The low-voltage winding of one phase in a dry, air-cooled 1000 kVA transformer sits inside the high-voltage coil.

- Datum: the limb's axis at the coil's mid-height; y to the rear, z up.
- It is wound on an oblong former of radius 105 mm about y = −45 and y = 70, with a rear flat at y = 157 whose corners are rounded by 10.
- It may build out at most 40 mm from the former.
- Connecting bars 100 wide lie on the rear flat: one inside the first turn, one outside the last.
- The high-voltage copper reaches z = ±375. The two windings' ends should face each other evenly, to keep axial force low in a short circuit.
- The coil is 835 high over its end insulation.
- 231 V at 13.6 V a turn; 1443 A; 24 kA for 2 s.
- Air must reach the inside of the winding, through passages that can be blown clean.
- Class F.
- 300 transformers a year with three phases each: 900 windings.

231 / 13.6 gives 17 turns. Each turn is one full-height copper foil, 765 × 1.1 mm, so neighbouring turns differ by only 13.6 V and a film between them is enough. Current density is 1443 / 842 = 1.7 A/mm².

Foil also keeps the ends level. A helix of 17 turns would lose about 765 / 18 = 43 mm of height to its slope. The foil ends 7.5 mm beyond the high-voltage copper at top and bottom, and leaves 35 mm at each end for insulation.

The turns are split into packs of 5, 6 and 6, which are 7, 8 and 8 mm thick. Two straight 8 mm ducts separate them, so the middle pack has air on both faces. Together that builds out 39 mm.

The foil isn't cut at the ducts. On one straight side it slants across each duct within 30 mm of its length, which saves four welded ends inside the coil.

The packs follow the former's rear flat, so both connecting bars lie flat against the foil.

The part in FreeCAD (millimetres):

```python
"""Foil winding. One uncut foil in three packs; from the last turn of a pack it slants across the duct into the first turn of the next."""

import math

import FreeCAD as App
import Part
from FreeCAD import Vector

FRONT_C = -45
REAR_C = 70
LV_R, LV_FLAT, LV_CORNER = 105, 157, 10  # inside the foil, with a flat for the bars; the gap to the HV winding sets about 6% impedance
LV_PACKS = {"Inner": (0, 7), "Middle": (15, 23), "Outer": (31, 39)}  # built out from the former
DUCT_BUILDS = LV_PACKS["Inner"][1], LV_PACKS["Middle"][1]  # where the two ducts begin
LV_DUCT = LV_PACKS["Middle"][0] - DUCT_BUILDS[0]
FOIL_H = 765
FOIL_T, FOIL_STEP_L, FOIL_BEND = 1.1, 60, 2  # the foil crosses each duct on a slant
UP = Vector(0, 0, 1)


def flatted(r, back, corner):
    """An oblong with a flat at y = back, where the bars lie."""
    front, rear = Vector(0, FRONT_C, 0), Vector(0, REAR_C, 0)
    # each corner arc touches the flat and the rear arc
    y = back - corner
    x = math.sqrt((r - corner) ** 2 - (y - REAR_C) ** 2)
    turn = math.degrees(math.atan2(y - REAR_C, x))
    return Part.Face(Part.Wire([
        Part.makeCircle(r, front, UP, 180, 360),
        Part.makeLine(Vector(r, FRONT_C, 0), Vector(r, REAR_C, 0)),
        Part.makeCircle(r, rear, UP, 0, turn),
        Part.makeCircle(corner, Vector(x, y, 0), UP, turn, 90),
        Part.makeLine(Vector(x, back, 0), Vector(-x, back, 0)),
        Part.makeCircle(corner, Vector(-x, y, 0), UP, 90, 180 - turn),
        Part.makeCircle(r, rear, UP, 180 - turn, 180),
        Part.makeLine(Vector(-r, REAR_C, 0), Vector(-r, FRONT_C, 0)),
    ]))


def lv_outline(build):
    """The LV former, grown by the build wound on it."""
    return flatted(LV_R + build, LV_FLAT + build, LV_CORNER + build)


def ring(inside, outside, height):
    coil = outside.extrude(UP * height).cut(inside.extrude(UP * height))
    return coil.translated(Vector(0, 0, -height / 2))


def lv_ring(pack, height):
    return ring(*map(lv_outline, LV_PACKS[pack]), height)


def joggle(length, slant, rise, width, thick, bend):
    """Flat stock on edge along y, that steps towards +x by rise over its middle."""
    t = thick / 2
    miter = t * math.tan(math.atan2(rise, slant) / 2)
    corners = [
        Vector(x, y, 0)
        for x, y in (
            (-rise / 2 + t, -length / 2),
            (-rise / 2 + t, -slant / 2 - miter),
            (rise / 2 + t, slant / 2 - miter),
            (rise / 2 + t, length / 2),
            (rise / 2 - t, length / 2),
            (rise / 2 - t, slant / 2 + miter),
            (-rise / 2 - t, -slant / 2 + miter),
            (-rise / 2 - t, -length / 2),
        )
    ]
    strip = Part.Face(Part.makePolygon(corners + corners[:1])).extrude(UP * width)
    strip.translate(Vector(0, 0, -width / 2))
    # inside and outside of the two bends
    for radius, bends in ((bend, (corners[1], corners[5])), (bend + thick, (corners[2], corners[6]))):
        edges = [e for e in strip.Edges if any(e.CenterOfMass.distanceToPoint(p) < 0.01 for p in bends)]
        strip = strip.makeFillet(radius, edges)
    return strip


packs = [lv_ring(pack, FOIL_H) for pack in LV_PACKS]
crossing = joggle(FOIL_STEP_L, FOIL_STEP_L / 2, LV_DUCT + FOIL_T, FOIL_H, FOIL_T, FOIL_BEND)
crossings = [
    crossing.translated(Vector(LV_R + build + LV_DUCT / 2, (FRONT_C + REAR_C) / 2, 0))
    for build in DUCT_BUILDS
]
winding = packs[0].multiFuse(packs[1:] + crossings).removeSplitter()

result = winding
Part.show(result)
```
